One corner of a mower's tail needs a cover that carries five wired units of 22 mm thread (main switch, gauge, lamp, charging socket and, facing upward, an antenna) and stays on when the lid beside it comes off. With x from the machine's middle, y forward from the frame's rear lip and z from the level flange above, it fits between the lid's border at x 217 and a side plate at x 481, and takes M6 screws at x 245 and 420, both in the flange at y 83.5 and in the lip at z −195.5; the plate's edge slopes down rearward at 33 degrees from y 65.5. A stop switch's upright 10 mm spindle passes at x 460, y 35.5, on a bracket of its own; heads and nuts measure up to 30 mm, but the antenna's head 48 mm, rain and hose water hit the panel, and 200 are needed a year.

The panel carries little load, so it is 1.5 mm DC01, laser cut, folded and powder coated. Two folds give it a ledge, a slope and an upright rear face that follow the side plate's edge, and they stiffen the thin sheet. It is 262 mm wide, 1 mm short of each border.

Four units sit in a row on the rear face, 40 mm apart, which leaves 10 mm between nuts for a tool. The antenna has its hole in the slope. All five holes are 22.3 mm.

The spindle's hole is 24 mm and holds a soft rubber gaiter, with a groove that snaps into the 1.5 mm sheet and a neck that grips the 10 mm spindle and follows its 8 mm stroke. The neck is moulded 33 degrees off square to the groove, so that it stands upright on the spindle. The gaiter is a part of its own and still has to be drawn; the model has only the hole for it. Without a gaiter, even an 18 mm hole would leave a ring up to 4 mm wide open to rain and hose water, right above the stop switch. The hole lies in the slope, so from above it looks only 20 mm long, and 4.2 mm are free behind the spindle at the sloping sheet's lower edge. At 18 mm only 1.7 would be free there, too little for the rubber and the 0.75 mm that the panel can shift on its screws, and the stop could stiffen. The M6 screws have 7.5 mm holes, because the nuts sit in a welded frame and scatter.

The model, in CadQuery:

```python
"""Switch panel. Stays on in service, with the knob and all that is wired.

The model's y runs rearward, from the panel's rear face, and its z upward, from the top of the ledge.
Both start 1.5 mm outside the brief's lip and flange.
"""

from math import atan2, cos, degrees, radians, sin, tan
import cadquery as cq

T_SKIN = 1.5
T_SIDE = 5
LID_HOLE = 7.5
PLATE_X = 486
INNER_X = PLATE_X - T_SIDE
LEDGE_Z = 482
LEDGE_Y = 1120
TAIL_Y = 1187
TAIL_Z = 438
TRAY_Z = 267
LID_SCREW_Y = 1102
LID_SCREW_Z = 285
LID_SPLIT = 217
LID_SCREW_X = (-420, -40, 190, 245, 420)  # three for the rear lid, two for the switch panel
HOOD_END = 1090
PANEL_X, PANEL_Z, PANEL_D, ANTENNA_X = (270, 310, 350, 390), 385, 22, 330
KNOB_AT = (460, 1150)
LID_SLOPE = degrees(atan2(LEDGE_Z - TAIL_Z, TAIL_Y - LEDGE_Y))


def lid_slope(x, y):
    """The plane on the panel's slope, in the panel's coordinates, at a place in plan given in the machine's."""
    slope = radians(LID_SLOPE)
    return cq.Plane(
        origin=(x, y - TAIL_Y, -(y - LEDGE_Y) * tan(slope)),
        xDir=(1, 0, 0),
        normal=(0, sin(slope), cos(slope)),
    )


def rear_cover(a, b):
    """A cover of the tail between two values of x; y = 0 on its rear face, z = 0 on its ledge."""
    t, screws = T_SKIN, [x for x in LID_SCREW_X if a < x < b]
    bottom, end = TRAY_Z + 4 - LEDGE_Z, HOOD_END + 2 - TAIL_Y

    # The two bends, on the outer and the inner face of the sheet
    tail = (0, TAIL_Z - LEDGE_Z)
    ledge = (LEDGE_Y - TAIL_Y, 0)
    tail_in = (-t, tail[1] - t * tan(radians(90 - LID_SLOPE) / 2))
    ledge_in = (ledge[0] - t * tan(radians(LID_SLOPE) / 2), -t)

    cover = (
        cq.Workplane("YZ", origin=(a, 0, 0))
        .polyline([(0, bottom), tail, ledge, (end, 0), (end, -t), ledge_in, tail_in, (-t, bottom)])
        .close()
        .extrude(b - a)
    )
    for (y, z), r in ((tail, 2 * t), (ledge, 2 * t), (tail_in, t), (ledge_in, t)):
        cover = cover.edges(cq.selectors.NearestToPointSelector(((a + b) / 2, y, z))).fillet(r)

    return (
        cover
        .copyWorkplane(cq.Workplane("XY"))
        .pushPoints([(x, LID_SCREW_Y - TAIL_Y) for x in screws])
        .hole(LID_HOLE, t)
        .copyWorkplane(cq.Workplane("XZ"))
        .pushPoints([(x, LID_SCREW_Z - LEDGE_Z) for x in screws])
        .circle(LID_HOLE / 2)
        .cutBlind(t)
    )


t = T_SKIN
result = (
    rear_cover(LID_SPLIT + 1, INNER_X - 1)
    .copyWorkplane(cq.Workplane("XZ"))
    .pushPoints([(x, PANEL_Z - LEDGE_Z) for x in PANEL_X])
    .circle((PANEL_D + 0.3) / 2)
    .cutBlind(t)
    .copyWorkplane(cq.Workplane(lid_slope(*KNOB_AT)))
    .pushPoints([(0, 0)])
    .hole(24, t)  # for the gaiter round the stop switch's spindle
    .copyWorkplane(cq.Workplane(lid_slope(ANTENNA_X, KNOB_AT[1])))
    .pushPoints([(0, 0)])
    .hole(PANEL_D + 0.3, t)
)
```
